Clamped between a rod and a piston in a 40 mm air cylinder, this piece shields a position magnet and holds a guide ring. From the rod's 14 mm shoulder, the piston's 23.9 mm hub begins 2.5 mm further on and its 39.4 mm land 5.6 mm on; the rod's 9.96 mm spigot passes through, the 34 x 24 x 3 mm magnet sits on the hub, and the guide ring is 3 mm wide with a 37 mm bore. On the rod side a rubber stop ring, 29.8 mm outside and 2 mm thick, must stand 1 mm proud and meets the cylinder's floor, 2.5 mm from the centre of a 4.2 mm air hole in the wall that may not be blocked. It bears about 5 kN of clamping and 1005 N at the stop, switches outside must sense the magnet, and 1600 a year are needed.

The magnet must be felt through this piece, so it has to be non-magnetic: 303 stainless, turned from bar.

A 3.5 mm disc takes the clamping. A recess 1 mm deep and 30 mm wide holds the stop ring and leaves 2.5 mm between rod and piston. From the disc a skirt reaches 3 mm over the magnet. Its 34.4 mm bore leaves 0.2 mm all round, so the brittle magnet carries no load, and it ends 0.1 mm short of the piston's land, so the hub alone is clamped.

The skirt's outside, 37 mm, is the floor of the guide ring's groove. A 39.4 mm flange forms one side of that groove and the piston the other, so the ring slips on without being stretched. Ahead of the flange the disc drops to 34 mm. At the stop this leaves a 3 mm ring of space at the air hole.

The part in build123d (millimetres):

```python
"""Magnet carrier. Origin: its foremost face toward the rod; the rod's shoulder seats in the recess at Z = 1, and Z runs toward the piston. Its skirt is the floor of the guide ring's groove, and covers the magnet without touching it."""

from build123d import *

LEAD_IN = 0.3
SPIGOT_D = 10
DAMPER_D = 30
DAMPER_SEAT = 1
NOSE_D = 34
LAND_D = 39.4
CARRIER_T, CARRIER_FLANGE, SKIRT_D, SKIRT_BORE = 3.5, 1.2, 37, 34.4
GUIDE_RING_W = 3


def half_section(*points, on=Plane.XY):
    """A sketch of (radius, height) points, to be revolved about the normal of a plane."""
    with BuildSketch(Plane(on.origin, x_dir=on.x_dir, z_dir=-on.y_dir)) as sketch:
        with BuildLine():
            Polyline(*points, close=True)
        make_face()
    return sketch.sketch


def seat(face, d, depth, lead=LEAD_IN):
    """Half section of a flat-bottomed seat below a face, with its lead-in."""
    return half_section((0, 0), (d / 2 + lead, 0), (d / 2, -lead), (d / 2, -depth), (0, -depth), on=face)


with BuildPart() as carrier:
    with BuildSketch():
        Circle(NOSE_D / 2)
    extrude(amount=CARRIER_T)
    chamfer(edges().sort_by(Axis.Z)[0], LEAD_IN)
    with BuildSketch(Plane.XY.offset(CARRIER_T)):
        Circle(LAND_D / 2)
    extrude(amount=-CARRIER_FLANGE)
    with BuildSketch(Plane.XY.offset(CARRIER_T)):
        Circle(SKIRT_D / 2)
        Circle(SKIRT_BORE / 2, mode=Mode.SUBTRACT)
    extrude(amount=GUIDE_RING_W)
    chamfer(edges().group_by(Axis.Z)[-1], LEAD_IN)
    revolve(seat(Plane((0, 0, 0), z_dir=(0, 0, -1)), DAMPER_D, DAMPER_SEAT), Axis.Z, mode=Mode.SUBTRACT)
    revolve(seat(Plane((0, 0, DAMPER_SEAT), z_dir=(0, 0, -1)), SPIGOT_D, CARRIER_T), Axis.Z, mode=Mode.SUBTRACT)

result = carrier.part
```
